- The former that carries the resistance wire of a braking resistor, later buried in cement.
- Takes 12.2 m of bare 0.15 mm wire in a single layer, within the middle 100 mm. Gaps between turns: at least 0.3 mm.
- Length: 120 mm, between the stops of two end supports. The supports are shaped to suit the core's section.
- Room for the section: 32 x 4 mm, so that insulation to the case is kept.
- Two 0.8 mm wires run lengthwise at mid-thickness, 4.5 mm either side of the centreline. One passes right through, at up to 760 V to the winding outside it. The other needs 4 mm of anchorage at one end.
- A metal band is drawn tight round the core 5 mm from each end.
- Wire temperature: 250 °C.
- Yearly need: 50,000.

A gap of 0.3 mm means at most 222 turns in 100 mm, so each turn must be at least 55 mm long. A flat bar of 28 x 3 mm gives 59.9 mm and stays within the room.

The thickness follows from the wires inside: a 1 mm bore with 1 mm of ceramic on each side, which also separates the 760 V. The narrow edges are fully rounded, so that wire and bands bend round them without a kink.

Steatite insulates at this temperature and can be extruded with both bores in it. I run both through the full length, although one is used for only 4 mm. That keeps a single section, with no drilling. Firing shrinkage would scatter the length, so diamond wheels cut both ends after firing.

The model, in build123d:

```python
"""Core. One bore leads the return wire back, the other anchors the terminal pin."""

from build123d import *

LEAD_PITCH = 9
CORE_LENGTH = 120
CORE_WIDTH = 28
CORE_THICK = 3
CORE_BORE = 1


def core_section(over=0, mode=Mode.ADD):
    SlotOverall(CORE_WIDTH + 2 * over, CORE_THICK + 2 * over, mode=mode)


stock = 0

with BuildPart() as core:
    with BuildSketch(Plane.YZ.offset(-stock)):
        core_section()
        with GridLocations(LEAD_PITCH, 0, 2, 1):
            Circle(CORE_BORE / 2, mode=Mode.SUBTRACT)
    extrude(amount=CORE_LENGTH + 2 * stock)

result = core.part
```
